- Base frame of a 22 kg benchtop PCR instrument, used indoors; 1,500 a year.
- Datum (mm): x from the mid-plane, y rearward from the sample block's centre, z up from the bench.
- Rests at z 38 on posts at x ±100, y 0/376 (M4).
- Floor carries: power supply (M4, x -93/-43, y 183/333), main board (M3, x 7/111, y 231/317/398), air duct (M4, x ±88, y -18/55), earth stud (M4, x -100, y 392).
- Deck plate: underside z 143.5, flanges 272 apart inside; M4 at y 62/200/340, z 130.
- Cheeks: M4 on the flanks at y 25, z 105 and y -12, z 70.
- Side shells: 4.2 mm screws at y 386, z 226.
- Front panel: 4.2 mm screws at x ±88, z 73/125, on a face leaning back 9° from y -117.5 at z 73.
- Rear panel: face y 411; M4 at x ±120, z 90/225.

Covers, deck plate and electronics take their places from this frame, so it is one piece: 2 mm galvanised steel, laser-cut and bent.

- Floor and flanks form a channel 272 mm wide, over which the deck plate's flanges fit. The flanks stop at z 141, 2.5 mm short of the deck plate, so its weight goes through the side screws.
- If the two 103 mm flanks alone carried 250 N midway between the posts, the stress would be 250 x 376 / 4 / (2 x 2 x 103² / 6) = 3.3 MPa.
- At the rear, each flank continues as an angle up to z 240. It turns in 24 mm to seat the rear panel, and also takes the shell's screw.
- A floor tongue runs to y 404, because the board's last screws and the earth stud lie behind the flanks.
- In front, a 200 mm wide tongue turns up at the panel's 9° lean.
- Apart from the earth stud, M4 threads are pressed-in nuts and M3 ones pressed-in standoffs, as 2 mm of sheet holds fewer than three M4 threads. The power supply has its own threads, so it is screwed on from below through plain 4.5 mm holes.

CAD program (FreeCAD, mm):

```python
"""Chassis."""

import math
import FreeCAD as App
import Part
from FreeCAD import Vector

WAIST = 160
LEAN = 9
FACE = App.Placement(Vector(0, -124, WAIST), App.Rotation(Vector(1, 0, 0), -LEAN))
SHEET = 2
M3_CLINCH, M4_CLINCH = 4.2, 5.4  # holes for self-clinching nuts and standoffs
FLOOR_Z, CHASSIS_HALF, CHASSIS_Y, WALL_TOP = 38, 136, (-45, 388), 141
POST_Y, POST_Z, BACK_Y, FRONT_WALL = 372, (75, 240), 411, 20  # rear posts; face for the rear panel; setback of the front wall
FEET = [(x, y) for x in (-100, 100) for y in (0, 376)]
SHELL_BOSS = 386, 226
CHEEK_BOSSES = [(25, 105), (-12, 70)]
PANEL_BOSSES = [(x, z) for x in (-88, 88) for z in (-85, -32)]  # on the leaning face
REAR_SCREWS = [(x, z) for x in (-120, 120) for z in (90, 225)]
PLATE_SCREWS = [(y, 130) for y in (62, 200, 340)]
EARTH_AT = (-100, 392)
DUCT_SCREWS = [(x, y) for x in (-88, 88) for y in (-18, 55)]
SUPPLY_AT = (-68, 258)
MAIN_AT = (59, 317)
MAIN_HOLES = [(x, y) for x in (-52, 52) for y in (-86, 0, 81)]


def grid(dx, dy, nx=2, ny=2, at=(0, 0)):
    return [(at[0] + (i - (nx - 1) / 2) * dx, at[1] + (j - (ny - 1) / 2) * dy) for i in range(nx) for j in range(ny)]


SUPPLY_HOLES = grid(50, 150, at=SUPPLY_AT)
MAIN_SCREWS = [(MAIN_AT[0] + x, MAIN_AT[1] + y) for x, y in MAIN_HOLES]


def side_plane(x):
    return App.Placement(Vector(x, 0, 0), App.Rotation(Vector(1, 1, 1), 120))


def level(z):
    return App.Placement(Vector(0, 0, z), App.Rotation())


def front_plane(y):
    return App.Placement(Vector(0, y, 0), App.Rotation(Vector(1, 0, 0), 90))


def on_face(setback):
    """The leaning front as a sketch plane: x across, y up from the waist, z forward."""
    return App.Placement(FACE.multVec(Vector(0, setback, 0)), App.Rotation(Vector(1, 0, 0), 90 - LEAN))


def strip(plane, *points, t=SHEET):
    """Section of a bent sheet: the points run along one face and turn left, and the metal lies to their left."""
    face = [Vector(x, y, 0) for x, y in points]
    normals = [Vector(0, 0, 1).cross(b - a).normalize() for a, b in zip(face, face[1:])]
    bends = [(p + (m + n) * (2 * t / (1 + m.dot(n))), m, n) for p, m, n in zip(face[1:], normals, normals[1:])]
    bends_back = [(centre, n, m) for centre, m, n in reversed(bends)]
    back_first, back_last = face[0] + normals[0] * t, face[-1] + normals[-1] * t
    edges = []
    start = face[0]
    for radius, turns, end, across in (
        (2 * t, bends, face[-1], back_last),
        (t, bends_back, back_first, face[0]),
    ):
        for centre, m, n in turns:
            a, b = centre - m * radius, centre - n * radius
            middle = centre - (m + n).normalize() * radius
            edges += [Part.LineSegment(start, a).toShape(), Part.Arc(a, middle, b).toShape()]
            start = b
        edges += [Part.LineSegment(start, end).toShape(), Part.LineSegment(end, across).toShape()]
        start = across
    outline = Part.Face(Part.Wire(edges))
    return outline.transformed(plane.toMatrix())


def holes(plane, *sizes, depth=SHEET + 1):
    """Round holes both ways from a plane, as (diameter, places)."""
    return [
        Part.makeCylinder(d / 2, 2 * depth, Vector(x, y, -depth)).transformed(plane.toMatrix())
        for d, places in sizes
        for x, y in places
    ]


h, top = CHASSIS_HALF, FACE.multVec(Vector(0, FRONT_WALL, -22))

tray = strip(front_plane(CHASSIS_Y[0]), (-h, WALL_TOP), (-h, FLOOR_Z), (h, FLOOR_Z), (h, WALL_TOP))
tray = tray.extrude(Vector(0, CHASSIS_Y[1] - CHASSIS_Y[0], 0))

posts = [
    strip(level(POST_Z[0]), (h, POST_Y), (h, BACK_Y), (h - 24, BACK_Y)),
    strip(level(POST_Z[0]), (24 - h, BACK_Y), (-h, BACK_Y), (-h, POST_Y)),
]
posts = [post.extrude(Vector(0, 0, POST_Z[1] - POST_Z[0])) for post in posts]

front = strip(
    side_plane(-100),
    (top.y, top.z),
    (top.y - (top.z - FLOOR_Z) * math.tan(math.radians(LEAN)), FLOOR_Z),
    (0, FLOOR_Z),
)
front = front.extrude(Vector(200, 0, 0))

tongue = Part.makeBox(236, 32, SHEET, Vector(-118, CHASSIS_Y[1] - 16, FLOOR_Z))

chassis = tray.multiFuse(posts + [front, tongue]).removeSplitter()

cutters = holes(level(FLOOR_Z), (M4_CLINCH, FEET + DUCT_SCREWS), (4, [EARTH_AT]), (4.5, SUPPLY_HOLES), (M3_CLINCH, MAIN_SCREWS))
for x in (-h, h):
    cutters += holes(side_plane(x), (M4_CLINCH, CHEEK_BOSSES + PLATE_SCREWS), (4.8, [SHELL_BOSS]))
cutters += holes(on_face(FRONT_WALL), (4.8, PANEL_BOSSES))
cutters += holes(front_plane(BACK_Y), (M4_CLINCH, REAR_SCREWS))

result = chassis.cut(cutters)
Part.show(result)
```
